- Houses the control board of a prosthetic hand, under the digits' frame.
- Datum: middle of the lid's joint face. x toward the back of the hand, y up, depth away from the lid; mm.
- Lid: 31 x 25, with a 1 mm deep lip of 28.3 x 22.3.
- Board: 27.8 x 21.8 x 1, rear face at depth 3.7. Its corner at +x, +y has a notch, 3.5 wide and 6 high, for the button. Cable sockets behind it reach depth 10.2: 5.2 x 11.2 at (−10, −1.2), 7.2 x 5.2 at (−9.2, 7.6).
- Push button: 5 mm body, 5.5 long, pressed from +x, at y 8.5, depth 4.6.
- Frame: floor at y 12.5; cheek's outer face at depth 10. A 2 mm peg at (13, 18) stands 1.8 out of it and must steady the case, which slides in toward −x.
- Motor column: 24 mm, upright, at x 5, depth 22.5. Its flange begins at y 21.
- Wrist connector: under the case, its top at y −18. A 2.4 mm cable rises from it at x −6, depth 7.5, and bends round behind the case to the larger socket.
- 60 °C, sweat; 1,000 a year.

The case has to be thin, light and closed, with several odd features, so it is moulded in ABS. A hollow box with 1.3 mm walls and 1° of draft takes the lid's lip, which can be welded in. It is 10 mm deep, which leaves 0.5 mm to the column.

The sockets are longer than the room behind the board. Windows in the back, 0.35 mm larger all round, let them through, and the cables plug in from outside. Left open, these gaps would let sweat reach the board: 0.35 mm round the sockets, and 0.6 mm between the two, where the windows run together. So they are filled from outside with a bead of neutral-cure silicone, once the lid is welded and the sockets' mouths are taped over. The bead is wiped flush with the back: as the case slides in, the windows pass the column with only that 0.5 mm between. Below y −8.5 the case is only 5 mm deep, which gives the wrist connector's cable room to bend. Inside, the board rests on the ledge of this step and on two posts near its upper edge.

At the back of the hand a block 3.5 mm proud carries the button's hole, which is drilled after moulding. From it an arm, 2 mm thick, reaches round the column to a depth of 19 mm.

A tab, 2.4 mm thick, rises outside the frame's cheek to y 20.7, just under the flange. Its slot is 2.4 mm wide and open toward −x, so it slides onto the peg as the case goes in.

CAD program (build123d, mm):

```python
"""Module case. The origin is the middle of the lid's joint face, and depth runs toward -z.
FLOOR_Z, PEG, MODULE_AT and TAB_TOP are places in the whole hand, where this origin lies at MODULE_AT."""

from math import radians, tan
from build123d import *

DOWN = (Align.CENTER, Align.CENTER, Align.MAX)
CUT = Mode.SUBTRACT
DRAFT = 1
SHUT_OFF = 4  # lean of the faces on which a mould's halves shut


def seen_from(origin, point):
    return point[0] - origin[0], point[1] - origin[1], *point[2:]


FLOOR_Z = 33
PEG = (8, 38.5)
PEG_D = 2
MODULE_W = 31
MODULE_H = 25
MODULE_DEPTH = 10
MODULE_R = 3
WALL = 1.3
MODULE_AT = (-5, FLOOR_Z - MODULE_H / 2)
STEP_DEPTH, STEP_H = 5, 4
ARM_T, ARM_H, ARM_L, ARM_GAP, ARM_R = 3.5, 8, 19, 1.5, 1.5
TAB_W, TAB_T, TAB_TOP, TAB_R = 5.5, 2.4, 41.2, 2.6
TAB_X = PEG[0] - MODULE_AT[0] - 1.1
BUTTON_AT = (-4.6, (MODULE_H - ARM_H) / 2)
BUTTON_D = 5
BOARD_DEPTH = STEP_DEPTH - WALL
CASE_POSTS = [(-2.5, 9), (8, 8.6)]
POST_D = 2
SUPPLY_SOCKET, MOTOR_SOCKET = ((-10, -1.2), 4, 90), ((-9.2, 7.6), 2, 0)
SOCKET_PITCH = 2
SOCKET_ENDS = 3.2
SOCKET_T = 5.2


def outline(corners, plane=Plane.XY):
    """A polygon whose corners (x, y, radius) are rounded where they have a radius."""
    with BuildSketch() as sketch:
        Polygon(*[c[:2] for c in corners], align=None)
        for x, y, *radius in corners:
            if radius:
                fillet(sketch.vertices().sort_by_distance((x, y, 0))[0], radius[0])
    return plane * sketch.sketch


def socket_length(poles):
    return SOCKET_PITCH * poles + SOCKET_ENDS


def socket_window():
    """The gaps that it leaves round the sockets are filled with silicone, once the lid is welded."""
    with BuildSketch() as sketch:
        for at, poles, turn in (SUPPLY_SOCKET, MOTOR_SOCKET):
            with Locations(at):
                RectangleRounded(socket_length(poles) + 0.7, SOCKET_T + 0.7, 0.4, rotation=turn)
    return sketch.sketch


def tab_way():
    """The way of the core that forms the tab, which widens toward the rim"""
    top = TAB_TOP - MODULE_AT[1] + 0.5
    with BuildPart() as part:
        for rise in (0, MODULE_DEPTH):
            flare, foot = rise * tan(radians(SHUT_OFF)), MODULE_H / 2 - 0.2 - rise * tan(radians(DRAFT / 2))
            with BuildSketch(Plane.XY.offset(rise - MODULE_DEPTH)):
                with Locations((TAB_X - flare, foot)):
                    Rectangle(TAB_W + 2 * flare, top + flare - foot, align=(Align.MIN, Align.MIN))
        loft(ruled=True)
    return part.part


drilled = True

w, h, back = MODULE_W / 2, MODULE_H / 2, Plane.XY.offset(-MODULE_DEPTH)
peg = seen_from(MODULE_AT, PEG)
tab_foot, tab_top = h - ARM_H + 0.3, TAB_TOP - MODULE_AT[1]
with BuildPart() as part:
    with BuildSketch():
        RectangleRounded(MODULE_W, MODULE_H, MODULE_R)
    extrude(amount=-MODULE_DEPTH, taper=DRAFT)
    with BuildSketch(Plane.XY.offset(-STEP_DEPTH)):
        with Locations((0, -h)):
            Rectangle(2 * MODULE_W, 2 * STEP_H)
    extrude(amount=-MODULE_DEPTH, taper=-DRAFT, mode=CUT)
    with BuildSketch():  # the button's seat, and the arm that reaches round the column
        with Locations((w + ARM_T, BUTTON_AT[1])):
            Rectangle(ARM_T + MODULE_R + 1, ARM_H, align=(Align.MAX, Align.CENTER))
    extrude(amount=-MODULE_DEPTH, taper=DRAFT)
    add(tab_way(), mode=CUT)
    with BuildPart():
        with BuildSketch(back):
            with Locations((w + (ARM_T + ARM_GAP) / 2 - 0.2, BUTTON_AT[1])):
                RectangleRounded(ARM_T - ARM_GAP, ARM_H - 0.4, 0.6)
        extrude(amount=MODULE_DEPTH - ARM_L, taper=DRAFT)
        with BuildSketch(Plane.YZ):  # its round corners
            with Locations((BUTTON_AT[1], -ARM_L)):
                RectangleRounded(ARM_H - 0.3, ARM_L, ARM_R, align=(Align.CENTER, Align.MIN))
        extrude(amount=MODULE_W, mode=Mode.INTERSECT)
    with BuildSketch(back):  # the tab, whose open slot slides onto the peg in the frame's cheek
        add(outline([(TAB_X, tab_foot, 1.2), (TAB_X + TAB_W, tab_foot, 1.2), (TAB_X + TAB_W, tab_top, TAB_R), (TAB_X, tab_top, 1.2)]))
        with Locations((peg[0] - PEG_D, peg[1])):
            SlotCenterToCenter(2 * PEG_D, PEG_D + 0.4, mode=CUT)
    extrude(amount=-TAB_T, taper=DRAFT)
    with BuildPart(mode=CUT):
        with BuildSketch():
            RectangleRounded(MODULE_W - 2 * WALL, MODULE_H - 2 * WALL, MODULE_R - WALL)
        extrude(amount=WALL - MODULE_DEPTH, taper=DRAFT)
        with BuildSketch(Plane.XY.offset(-BOARD_DEPTH)):
            with Locations((0, -h)):
                Rectangle(2 * MODULE_W, 2 * (STEP_H + WALL))
            with Locations(*CASE_POSTS):
                Circle(POST_D / 2)
        extrude(amount=-MODULE_DEPTH, taper=-DRAFT, mode=CUT)
    extrude(back * socket_window(), WALL, mode=CUT)
    if drilled:
        with Locations(Location((w + ARM_T, BUTTON_AT[1], BUTTON_AT[0]), (0, 90, 0))):
            Cylinder(BUTTON_D / 2, ARM_T + WALL + 1, align=DOWN, mode=CUT)

result = part.part
```
